Wanted: the wheel body for a pool cleaning robot, without its tyre or bearing. Four go on each robot, 80,000 a year. It rolls freely at up to 40 rpm under water and lies in the sun between runs.

Distances run outward from the wheel's inner face. The rubber tyre has a bore of 122.6 mm and is 25.5 mm wide. At mid-width it has ten pockets, about 1 mm deep and 7 x 5 mm, to key it.

The bearing is a snap-in plastic bush, 14 mm across, with a 19 mm flange that lies against the inner face. Its barbs spring out 18.2 mm from that face to 14.5 mm across, and need an edge to hook behind. A 22 mm cap on the axle's end covers the hub, its underside 25.3 mm out, and keeps the wheel on. The wheel needs a little end play under it, so that it turns freely.

The load is 150 N when the robot is set down full of water.

Sun and chlorine point to ASA, and the volume to injection moulding, so the wheel needs even walls rather than solid spokes.

The rim is 123 mm across, which stretches the tyre by 0.4 mm, and about 3 mm thick. It is largest at mid-width, where the mould parts. There it carries ten keys, 0.8 mm high, that engage in the tyre's pockets.

Five spokes join rim and hub, tapering from 21 to 12 mm wide. They are 14 mm deep but hollow from behind, with a 3.5 mm face and side walls. This gives them depth against bending without thick plastic that would sink.

The hub is 19 mm across at the inner face, like the bush's flange. Its bore narrows from 14.1 to 13.7 mm, then steps out to 15.1 mm at 18 mm deep, which gives the barbs their edge. The outer face has a recess 23 mm across and 1 mm deep, which leaves the wheel 0.3 mm of play before the recess's floor meets the cap.

The model, in CadQuery:

```python
"""Wheel."""

import math
import cadquery as cq

WALL = 3.5
DRAFT = 1
WHEEL_W = 26
RIM_R, RIM_T = 61.5, 2.8
BARBS = 10
BARB = (0.8, 8, 6)
SPOKES, SPOKE_ROOT_W, SPOKE_TIP_W, SPOKE_DEPTH = 5, 21, 12, 14
HUB_D = 19
BUSH_D = 14
BUSH_STEP_Z = 18
BUSH_BARB = 0.4
CAP_D = 22
CAP_SUNK = 1


def sin(angle):
    return math.sin(math.radians(angle))


def cos(angle):
    return math.cos(math.radians(angle))


def tan(angle):
    return math.tan(math.radians(angle))


def boss(d, height):
    """A drafted post standing on z = 0, d across at its top."""
    return cq.Workplane(obj=cq.Solid.makeCone(d / 2 + height * tan(0.7), d / 2, height))


def hanging(d, height):
    """A drafted post that hangs down to z = 0, d across at its foot."""
    return cq.Workplane(obj=cq.Solid.makeCone(d / 2, d / 2 + height * tan(0.7), height))


def windows(grow, depth, draft):
    """The five openings between the spokes, depth deep from the wheel's face."""
    half, rim = 180 / SPOKES, RIM_R - RIM_T
    taper = math.degrees(math.atan((SPOKE_ROOT_W - SPOKE_TIP_W) / 2 / (rim - 15)))
    apex = (SPOKE_ROOT_W / 2 + 15 * tan(taper) - grow) / (sin(half) + cos(half) * tan(taper))
    r = rim + min(grow, RIM_T / 2)
    side = half + taper
    length = math.sqrt(r**2 - (apex * sin(side)) ** 2) - apex * cos(side)  # from the apex to the rim
    x, y = apex + length * cos(side), length * sin(side)
    sketch = (
        cq.Sketch()
        .segment((apex, 0), (x, -y))
        .arc((x, -y), (r, 0), (x, y))
        .segment((x, y), (apex, 0))
        .assemble()
        .vertices("<X")
        .fillet(4 + grow)
        .reset()
        .vertices(">X")
        .fillet(2)
        .reset()
    )
    one = cq.Workplane("XY", origin=(0, 0, WHEEL_W)).placeSketch(sketch).extrude(-depth, taper=draft).val()
    return cq.Workplane("XY").polarArray(0, 90 + half, 360, SPOKES).eachpoint(lambda loc: one.moved(loc))


def barb():
    """One key of the rim, at its middle on +x."""
    high, wide, long = BARB
    plane = cq.Plane((RIM_R - 1, 0, WHEEL_W / 2), (0, 1, 0), (1, 0, 0))
    return cq.Workplane(plane).rect(wide, long).extrude(1 + high, taper=30)


BUSH_NECK = BUSH_D / 2 + 0.06 - BUSH_STEP_Z * tan(0.7)  # radius of the hub's bore at its step

back, lean = WHEEL_W - SPOKE_DEPTH, WHEEL_W / 2 * tan(0.7)
wheel = (
    cq.Workplane("XZ")
    .polyline([(0, back), (RIM_R - RIM_T - 0.6, back), (RIM_R - RIM_T - 0.2, 0), (RIM_R - lean, 0), (RIM_R, WHEEL_W / 2),
               (RIM_R - lean, WHEEL_W - 0.6), (RIM_R - lean - 0.6, WHEEL_W), (0, WHEEL_W)])
    .close()
    .revolve(360, (0, 0, 0), (0, 1, 0))
)

# The spokes are hollow from behind
hollow = (
    boss(2 * (RIM_R - RIM_T - 1), SPOKE_DEPTH + 1 - WALL)
    .translate((0, 0, back - 1))
    .cut(windows(WALL, SPOKE_DEPTH + 2, DRAFT))
)
wheel = wheel.cut(hollow).cut(windows(0, SPOKE_DEPTH + 0.5, 2))
wheel = wheel.union(hanging(HUB_D, WHEEL_W - 1))

mouth, wide = BUSH_D / 2 + 0.06, BUSH_NECK + BUSH_BARB + 0.3
bore = (
    cq.Workplane("XZ")
    .polyline([(0, 0), (mouth + 0.6, 0), (mouth, 0.6), (BUSH_NECK, BUSH_STEP_Z), (wide, BUSH_STEP_Z),
               (wide + 0.1, WHEEL_W), (0, WHEEL_W)])
    .close()
    .revolve(360, (0, 0, 0), (0, 1, 0))
)
cap_seat = cq.Workplane("XY", origin=(0, 0, WHEEL_W)).circle(CAP_D / 2 + 0.5).extrude(-CAP_SUNK)
wheel = wheel.cut(bore).cut(cap_seat)

key = barb().val()
wheel = wheel.union(cq.Workplane("XY").polarArray(0, 0, 360, BARBS).eachpoint(lambda loc: key.moved(loc)))

result = wheel
```
